We need the cross beam under the front of a machine's roof, 300 a year. It carries the hood's two hinges and the foot of a monitor arm. It lies on a 50 mm square steel rail that runs across the cabinet's welded frame. Take the middle of that rail's top as datum, x across and y to the rear.

The 1.5 mm roof sheet lies on the beam at z = 50. The roof's folded sides leave 837 mm between them, and the hood's rear edge passes at y = -55. Hinge screws, M4, come through the roof at x = ±260 and ±300, y = -38. The monitor's foot takes four M5 screws at x = 380 ± 22, y = ±30, and loads them with 14 N m. Its cable comes down at x = 380, y = 0 in a 14 mm bush and must leave to the rear. Nobody can reach a nut from below.

The screws lie between y = -38 and y = 30, so a 50 mm tube centred on the rail would miss the hinges. I take rectangular tube of 100 x 50 mm in S235, sawn to 830 mm. That fits between the roof's sides and stops 5 mm short of the hood.

With no access for nuts, the wall itself must hold the threads. At 5 mm it gives an M5 screw six turns and an M4 seven. The monitor's 14 N m over 44 mm is about 320 N on two screws, or 160 N each, which is little for M5.

The holes are drilled and tapped after welding, so that weld distortion does not shift the hinges. Powder follows. The cable drops through a 14 mm hole in the top and leaves by another in the rear wall at the same x, so it runs inside the beam for only half its width.

CAD program (FreeCAD, mm):

```python
"""Hinge beam. A cable comes in from the roof and leaves through the wall toward out.

The origin is the beam's own middle, 25 above the middle of the rail's top.
RIDGE_Y, ROOF_Y and the places of the holes count y from the cabinet's front; bore() takes RIDGE_Y off again.
"""

import FreeCAD as App
import Part
from FreeCAD import Vector

REAR = Vector(0, 1, 0)


def pair(apart, middle=0):
    return (middle - apart / 2, middle + apart / 2)


SEAM = 2
TUBE = 50
WIDE_TUBE = 100
WIDE_WALL = 5
RIDGE_L = 830
RIDGE_Y = 605
ROOF_WAY = 14
ROOF_Y = 554
HINGE_HOLES = (40, 15)
HOOD_PIVOT = ROOF_Y - SEAM
HOOD_HINGES = pair(560)
LEAF_SCREWS = [(x, HOOD_PIVOT + HINGE_HOLES[1]) for hinge in HOOD_HINGES for x in pair(HINGE_HOLES[0], hinge)]
MONITOR_POST = (380, RIDGE_Y)
MONITOR_FOOT_SCREWS = [(x, y) for x in pair(44, MONITOR_POST[0]) for y in pair(60, MONITOR_POST[1])]


def block(x, y, z, r):
    """A box, with radius r on the edges along x."""
    box = Part.makeBox(x, y, z, Vector(-x / 2, -y / 2, -z / 2))
    return box.makeFillet(r, [e for e in box.Edges if abs(e.CenterOfMass.x) < 0.001])


def tube(x, y, z, wall):
    """A hollow section along x."""
    return block(x, y, z, 1.5 * wall).cut(block(x, y - 2 * wall, z - 2 * wall, 0.5 * wall))


def bore(d, x, y):
    """A cutter from the middle of the hollow up through the top wall."""
    return Part.makeCylinder(d / 2, TUBE / 2, Vector(x, y - RIDGE_Y, 0))


cable_at = MONITOR_POST
out = REAR

ridge = tube(RIDGE_L, WIDE_TUBE, TUBE, WIDE_WALL)
holes = [bore(4, x, y) for x, y in LEAF_SCREWS]
holes += [bore(5, x, y) for x, y in MONITOR_FOOT_SCREWS]
for hole in holes:
    ridge = ridge.cut(hole)
ridge = ridge.cut(bore(ROOF_WAY, *cable_at))
ridge = ridge.cut(Part.makeCylinder(ROOF_WAY / 2, WIDE_TUBE / 2, Vector(cable_at[0], 0, 0), out))

result = ridge
Part.show(result)
```
